A robot's forearm is a fork of two side plates, 6 mm thick with inner faces 54 mm apart, and this part joins them to the drive that twists the forearm. The drive's output face is the datum: it has a 12 mm centring 2 mm high, six M2.5 threads on a 19 mm circle and a 2 mm dowel on the same circle, midway between two of the threads; each plate takes one M5 screw on the centre line and two 4 mm pins 8 mm to either side, all 6 mm above the face. It carries 11 N m of twist and about 40 N m of bending when the elbow drive peaks, lets a 3.2 mm wire bundle through its middle, and must stay within 27 mm of the axis across the plates' faces; 100 are made a year.

It is a short bar between two plates, milled from 6061-T6: 54 mm long and 12 mm thick, so the M5 screws and pins sit at half its thickness.

The ends are 24 mm wide. The middle swells to 29.5 mm, because the 5 mm counterbores of the output screws reach 12 mm from the axis and need metal outside them. The heads sink 7.5 mm and leave 4.5 mm to clamp.

The 12 mm bore fits the drive's centring and then serves as the way for the wires.

Bending in the plates' plane is the hard case. Each side takes 20 N m over two pins 16 mm apart, or 1,250 N a pin. That is 100 MPa of shear in a 4 mm steel pin, so the pins carry it and the M5 only clamps. Their seats are reamed for a press fit, 6.5 mm deep. The M5 threads are 9.5 mm deep.

The model, in CadQuery:

```python
"""Forearm root. The drive's output face is at z = 104, and the part stands on it toward +z, with its ends against the plates at y = -27 and y = 27."""

import cadquery as cq

PITCH = {2: 0.4, 2.5: 0.45, 3: 0.5, 4: 0.7, 5: 0.8, 6: 1, 8: 1.25}
CORE = {2: 1.6, 2.5: 2.05, 3: 2.5, 4: 3.3, 5: 4.2, 6: 5, 8: 6.8}
CLEAR = {2: 2.4, 2.5: 2.9, 3: 3.4, 4: 4.5, 5: 5.5, 6: 6.6, 8: 9}
COUNTER = {2: 4.3, 2.5: 5, 3: 6, 4: 7.5, 5: 9, 6: 11, 8: 14}
LEAD = 0.5  # lead-in chamfers
GRIP = 4.5  # metal under the heads of a joint's output screws
A5_FACE = 104
FORK = 27
ROOT_T = 12
ROOT_W = 24
ROOT_PIN = 8
SHEAR_PIN = (4, 10)

# The small module's output
PILOT = 12
OUT_CIRCLE, OUT_COUNT, OUT_THREAD = 19, 6, 2.5
DOWEL = 2  # in the output flange

half = [(ROOT_W / 2, -FORK), (ROOT_W / 2 + 3, 0), (ROOT_W / 2, FORK)]
root = (
    cq.Workplane("XY", origin=(0, 0, A5_FACE))
    .polyline(half + [(-x, -y) for x, y in half])
    .close()
    .extrude(ROOT_T)
    .edges(">X or <X")
    .fillet(40)
)

# A link's seat on a module's output: pilot bore, dowel hole and screw circle. The dowel lies toward -y.
face = cq.Plane(origin=(0, 0, A5_FACE), xDir=(-1, 0, 0), normal=(0, 0, -1))
root = (
    root.copyWorkplane(cq.Workplane(face))
    .pushPoints([(0, 0)])
    .cskHole(PILOT, PILOT + 2 * LEAD, 90)
    .copyWorkplane(cq.Workplane(face))
    .pushPoints([(0, -OUT_CIRCLE / 2)])
    .cskHole(DOWEL + 0.03, DOWEL + 0.6, 90)
    .copyWorkplane(cq.Workplane("XY", origin=(0, 0, A5_FACE + ROOT_T)))
    .polarArray(OUT_CIRCLE / 2, 0, 360, OUT_COUNT)
    .cboreHole(CLEAR[OUT_THREAD], COUNTER[OUT_THREAD], ROOT_T - GRIP)
)


def end_hole(points):
    """A blind hole in the end at y = 27, from its half section (radius, height)."""
    return (
        cq.Workplane("XY", origin=(0, FORK, A5_FACE + ROOT_T / 2))
        .polyline(points)
        .close()
        .revolve(360, (0, 0, 0), (0, 1, 0))
    )


size, depth = 5, 9.5
core, bottom = CORE[size], depth + 2 * PITCH[size]
screw = end_hole([
    (0, 0), (size / 2, 0), (size / 2, -depth), (core / 2, -depth),
    (core / 2, -bottom), (0, -bottom - 0.3 * core),
])

# Blind holes for pressed shear pins.
d, sink = SHEAR_PIN[0] - 0.02, SHEAR_PIN[0] + 0.6
pin = end_hole([
    (0, 0), (sink / 2, 0), (d / 2, (d - sink) / 2),
    (d / 2, -6.5), (0, -6.5 - 0.3 * d),
])

holes = screw.union(pin.translate((ROOT_PIN, 0, 0))).union(pin.translate((-ROOT_PIN, 0, 0)))

result = root.cut(holes).cut(holes.mirror("XZ"))
```
